A mirror on a fast-swinging motor is carried by this stub shaft. Take the end that faces the rotor's magnet as zero, and measure forward.

- 0 to 2.5 mm: fits inside a thin rotor tube, bore Ø5 H6, outside Ø5.2, whose end has to seat squarely.
- 2.9 to 6.9 mm: ball bearing, 4 × 9 × 4; its inner ring is Ø5.6 outside.
- Up to 9.9 mm: passes a fixed ring with a Ø7.6 bore.
- Tip at 14.5 mm. The mirror clamp needs at least 3.5 mm of clean Ø3 h6, starting beyond the fixed ring.
- Peak torque is 16 mN·m, and shocks push 25 N along the shaft.
- It must not draw flux from the magnet. Yearly need: 5,000.

Stainless 304 leaves the magnet's flux alone. The shaft is turned, then the plug, journal and output end are ground.

The plug is Ø4.98 × 2.5, for bonding in the tube: 16 mN·m over its glued surface, less the end's chamfer and the groove at the collar, is about 0.23 MPa. A Ø5.2 collar, 0.4 mm long, fills the space between tube and bearing. It is there to square the shaft on the tube's end, and touches only the bearing's inner ring.

The plug has a groove Ø4.7 × 0.4 wide against the collar, so that the tube can seat squarely. Without it, grinding would leave a corner radius there. With 0.01 mm of play a side, a radius of 0.1 would hold the tube's sharp edge nearly 0.06 mm off the collar.

The journal is Ø3.99, so the bearing slips on and is bonded; 25 N over some 43 mm² is 0.6 MPa. A Ø3.7 relief beside the collar lets the grinding wheel run out.

At 10.1 mm the shaft steps down to Ø3 × 4.4. Less the tip's 0.3 chamfer and a 0.15 root radius, 3.95 mm stays clean for the clamp. Even here, peak torque gives only 3 MPa of shear.

The model, in OpenSCAD:

```openscad
// Front shaft. Origin: the end toward the magnet. The steel is austenitic, and draws no flux from the magnet's poles.

$fn = 96;

LENGTH = 52;  // label to shaft tip
LEAD_IN = 0.3;
EDGE = 0.15;
BEARING_BORE = 4;
BEARING_W = 4;
SEAT_PLAY = 0.01;  // the bearing slips on, and is bonded
JOURNAL_D = BEARING_BORE - SEAT_PLAY;
SPRING_H = 1;
MAGNET_L = 19;
MAGNET_END_PLAY = 0.1;
TUBE_D = 5.2;
TUBE_BORE = 5;
// the shaft's pilot in the tube, and the collar between tube and bearing
PLUG_D = TUBE_BORE - 0.02;
PLUG_L = 2.5;
COLLAR_L = 0.4;
// the plug's grinding relief, which lets the tube's sharp edge seat on the collar
PLUG_GROOVE_D = 4.7;
PLUG_GROOVE_W = 0.4;
// the journal's grinding relief
RELIEF_D = 3.7;
RELIEF_W = 0.6;
// Ø3 h6 for the mirror clamp, with a centre mark
OUTPUT_D = 3;
OUTPUT_L = 4.4;
CENTRE_D = 0.5;
BLOCK_H = 2.5;
BLOCK_CLEAR = 0.1;
BOARD_T = 1.2;
SPACER_T = 0.8;
CAP_H = 5.7;
LABEL_T = 0.1;
SPACER_Z = LABEL_T + CAP_H;
BOARD_Z = SPACER_Z + SPACER_T;
SHELL_Z = BOARD_Z + BOARD_T;
BLOCK_Z = SHELL_Z + BLOCK_CLEAR;
SPRING_Z = BLOCK_Z + BLOCK_H;
REAR_BEARING_Z = SPRING_Z + SPRING_H;
HUB_L = PLUG_L + COLLAR_L;
REAR_SHAFT_Z = REAR_BEARING_Z + BEARING_W + HUB_L;
MAGNET_Z = REAR_SHAFT_Z + MAGNET_END_PLAY;
FRONT_SHAFT_Z = MAGNET_Z + MAGNET_L + MAGNET_END_PLAY;
FRONT_SHAFT_L = LENGTH - FRONT_SHAFT_Z;

step = FRONT_SHAFT_L - OUTPUT_L;

// The half section of the shaft, from the magnet's end to the tip.
module half_section() {
    polygon([
        [0, 0],
        // plug
        [PLUG_D / 2 - LEAD_IN, 0],
        [PLUG_D / 2, LEAD_IN],
        [PLUG_D / 2, PLUG_L - PLUG_GROOVE_W],
        [PLUG_GROOVE_D / 2, PLUG_L - PLUG_GROOVE_W],
        [PLUG_GROOVE_D / 2, PLUG_L],
        // collar
        [TUBE_D / 2, PLUG_L],
        [TUBE_D / 2, HUB_L],
        // journal
        [RELIEF_D / 2, HUB_L],
        [RELIEF_D / 2, HUB_L + RELIEF_W],
        [JOURNAL_D / 2, HUB_L + RELIEF_W],
        [JOURNAL_D / 2, step - LEAD_IN],
        [JOURNAL_D / 2 - LEAD_IN, step],
        // output, with a fillet at its root
        for (a = [270 : -7.5 : 180])
            [OUTPUT_D / 2 + EDGE + EDGE * cos(a), step + EDGE + EDGE * sin(a)],
        [OUTPUT_D / 2, FRONT_SHAFT_L - LEAD_IN],
        [OUTPUT_D / 2 - LEAD_IN, FRONT_SHAFT_L],
        // centre mark
        [CENTRE_D / 2, FRONT_SHAFT_L],
        [0, FRONT_SHAFT_L - CENTRE_D / 2]
    ]);
}

rotate_extrude() half_section();
```
